Seal a flat metal panel to a machined metal face at the rear of a robot's base. The panel is 66 mm wide, 56 high and 5 thick, with 5 mm corner radii. The opening behind it is 52 × 43 mm with 9 mm corners, on the same centre. Four M4 screws hold the panel, at (±27.5, ±23) mm from that centre. A camera socket on the panel has two of its M2.5 screws at (−28, −9.5) and (−28, 7.5) mm, seen from outside, in holes tapped right through the panel; they go in with thread sealant.

Oily coolant is hosed at the joint, which must reach IP67. Technicians take the panel off now and then and put it back. Volume: 2,000 a year.

Oily coolant calls for nitrile rubber. Both faces are flat and the panel is a stiff 5 mm plate, so I don't need soft foam: a solid sheet 1 mm thick, squeezed to 0.8 mm, seals and survives being taken apart. A flat shape like this is die cut.

The outline is 66 × 57 mm with 5 mm corners. With the opening at 52 × 43 mm, that gives a band 7 mm wide on all four sides. The panel is only 56 mm high, so 0.5 mm of the band stands out past it at the top and at the bottom, and 6.5 mm is squeezed there.

The screw holes are 4.2 mm, close round the M4 screws, so the screws locate the gasket while the panel is put on. They lie outside the opening's rounded corners, where about 3.7 mm of rubber remains between hole and opening. Water that creeps along an M4 screw still has that band to pass.

The socket's two M2.5 holes open onto the left band. Water from the panel's edge has 3.75 mm of rubber to pass before it reaches them, but between hole and opening only 0.75 mm remains. Along those two screws it is the thread sealant that keeps water out, so it must be renewed whenever they are taken out.

CAD program (OpenSCAD, mm):

```openscad
// Panel gasket.

$fn = 96;

GASKET = 1.0;
TUNNEL_WIDTH = 52;
TUNNEL_FLOOR = 9;
TUNNEL_TOP = 52;
TUNNEL_CORNER = 9;
PANEL_WIDTH = 66;
PANEL_HEIGHT = 56;
PANEL_CORNER = 5;
PANEL_SCREWS = [for (x = [-27.5, 27.5], y = [-23, 23]) [x, y]];

module rounded_rectangle(width, height, radius) {
    offset(r = radius)
        square([width - 2 * radius, height - 2 * radius], center = true);
}

linear_extrude(height = GASKET)
    difference() {
        rounded_rectangle(PANEL_WIDTH, PANEL_HEIGHT + 1, PANEL_CORNER);
        rounded_rectangle(TUNNEL_WIDTH, TUNNEL_TOP - TUNNEL_FLOOR, TUNNEL_CORNER);
        for (p = PANEL_SCREWS)
            translate(p)
                circle(r = 2.1);
    }
```
